Two of these pieces, one turned half round about the vertical, hold a pipe welder's heating plate above its control box and guard the live terminals below it; 40,000 are needed a year. From the middle of the roof (z up), the plate is 15 mm thick, centred on y 0, 74 mm wide, with its lower edge at z 43.5 in the middle and M4 clamp screws at x ±30.5, z 40; each piece stands on a 2 mm pad, held by M4 screws at x ±30.5, 15 mm out from the centre, with mica washers 9 mm across and 1 mm thick under their heads. A 7.5 mm screw head sits on the plate's rear face at x 0, z 47.8, the plate reaches 300 °C, the pair carries 7 N·m tipping front to back, no opening may pass a 12 mm finger, and little heat may reach the roof.

Thin steel conducts poorly enough to carry the plate without heating the roof much. The 7 N·m acts as 424 N in each sheet, 16.5 mm apart, and bends the foot at about 115 MPa across its screw holes, if all the remaining width works. The screws concentrate that, so the strip is 1.5 mm S355, stamped, folded at 1.2 mm inside radius and zinc plated.

Each piece has a face, an outward foot that a screwdriver can reach, and one side wall; two of them close all four sides. A relief 1.5 mm wide separates the two bends.

The 33 vents, 4.5 mm across, shed heat and narrow its path. A notch down to z 38.5 clears the screw head and leaves a slit of about 5 mm under the plate. The clamp slots run opposite ways in the two pieces, so their ends locate the plate. The foot's 5 mm holes keep hot metal off the screws' shanks, and the mica washers keep it off their heads.

The model, in OpenSCAD:

```openscad
// Shield. The front shield; turned half round it is the rear one. Each closes one side.

$fn = 96;

eps = 0.01;
T = 1.5;
SHIELD_BEND = 0.8;  // inside radius, in thicknesses
M4_CLEAR = 4.5;
PLATE_T = 15;
PAD_T = 2;
FOOT_HOLE = 5;
SHIELD_W = 83;
SHIELD_TOP = 47.5;
SHIELD_GAP = 0.5;
SHIELD_Y = PLATE_T / 2 + T;
SHIELD_EDGE = SHIELD_W / 2 - T - SHIELD_GAP;
KNEE = PAD_T + (1.5 + SHIELD_BEND) * T;
NOTCH_TOP_W = 40;
NOTCH_W = 29;
NOTCH_Z = 38.5;
NOTCH_R = 2;
NOTCH = [[-NOTCH_W / 2, NOTCH_Z], [NOTCH_W / 2, NOTCH_Z], [NOTCH_TOP_W / 2, SHIELD_TOP],
         [NOTCH_TOP_W, SHIELD_TOP + eps], [0, 2 * SHIELD_TOP], [-NOTCH_TOP_W, SHIELD_TOP + eps],
         [-NOTCH_TOP_W / 2, SHIELD_TOP]];
VENT_D = 4.5;
VENT_X = 7;
VENT_Z = 8.4;
VENT_LOW = 10.8;
VENTS = [for (column = [-5:5], row = [0:2])
         [column * VENT_X, VENT_LOW + (row + abs(column) % 2 / 2) * VENT_Z]];
SCREW_X = 30.5;
SCREW_Z = 40;
SLOTS = [[-SCREW_X, 4], [SCREW_X, 6]];  // screw and run; front and rear ones run opposite ways, so their ends locate the plate
FOOT_Y = 20;
FOOT_SCREW_Y = 15;
FOOT_END = -37;
FOOT_RELIEF = 1.5;  // a relief parts the foot's bend from the side's

w = SHIELD_W / 2;
d = SHIELD_Y;

function unit(v) = v / norm(v);

// Arc of radius r in the corner b between a and c.
function arc(a, b, c, r) =
    let (u = unit(a - b), v = unit(c - b),
         side = -sign(cross(u, v)),
         centre = b + (u + v) * r / abs(cross(u, v)),
         start = atan2(side * u[0], -side * u[1]),
         turn = 180 - acos(u * v),
         steps = ceil($fn * turn / 360))
    [for (i = [0:steps])
        let (angle = start + side * turn * i / steps)
        centre + r * [cos(angle), sin(angle)]];

// Anticlockwise outline with a radius for each corner; 0 leaves it sharp.
function rounded(points, radii) =
    let (n = len(points))
    [for (i = [0:n - 1])
        each radii[i] == 0 ? [points[i]]
            : arc(points[(i + n - 1) % n], points[i], points[(i + 1) % n], radii[i])];

// Section of sheet with a square bend at b; the corners run anticlockwise along its outside.
module folded(sheet, a, b, c, bend = SHIELD_BEND) {
    ab = unit(b - a);
    bc = unit(c - b);
    in_ab = sheet * [-ab[1], ab[0]];
    in_bc = sheet * [-bc[1], bc[0]];
    polygon(rounded([a, b, c, c + in_bc, b + in_ab + in_bc, a + in_ab],
                    [0, (1 + bend) * sheet, 0, 0, bend * sheet, 0]));
}

module face_and_side() {
    difference() {
        translate([0, 0, PAD_T])
            linear_extrude(SHIELD_TOP - PAD_T)
                folded(T, [-w, d - SHIELD_GAP], [-w, -d], [SHIELD_EDGE, -d]);
        translate([FOOT_END - FOOT_RELIEF, -d - eps, 0])
            cube([SHIELD_W, 2 * (d + eps), KNEE]);
    }
}

module foot() {
    translate([FOOT_END, 0, 0])
        rotate([90, 0, 90])
            linear_extrude(SHIELD_EDGE - FOOT_END)
                folded(T, [-FOOT_Y, PAD_T], [T - d, PAD_T], [T - d, KNEE + eps]);
}

module cuts() {
    polygon(rounded(NOTCH, [NOTCH_R, NOTCH_R, NOTCH_R, 0, 0, 0, NOTCH_R]));
    for (p = VENTS)
        translate(p) circle(d = VENT_D);
    for (slot = SLOTS)
        hull()
            for (x = [slot[0] - slot[1], slot[0]])
                translate([x, SCREW_Z]) circle(d = M4_CLEAR);
}

difference() {
    union() {
        face_and_side();
        foot();
    }
    rotate([90, 0, 0])
        linear_extrude(d + eps)
            cuts();
    for (x = [-SCREW_X, SCREW_X])
        translate([x, -FOOT_SCREW_Y, PAD_T - eps])
            cylinder(d = FOOT_HOLE, h = T + 2 * eps);
}
```
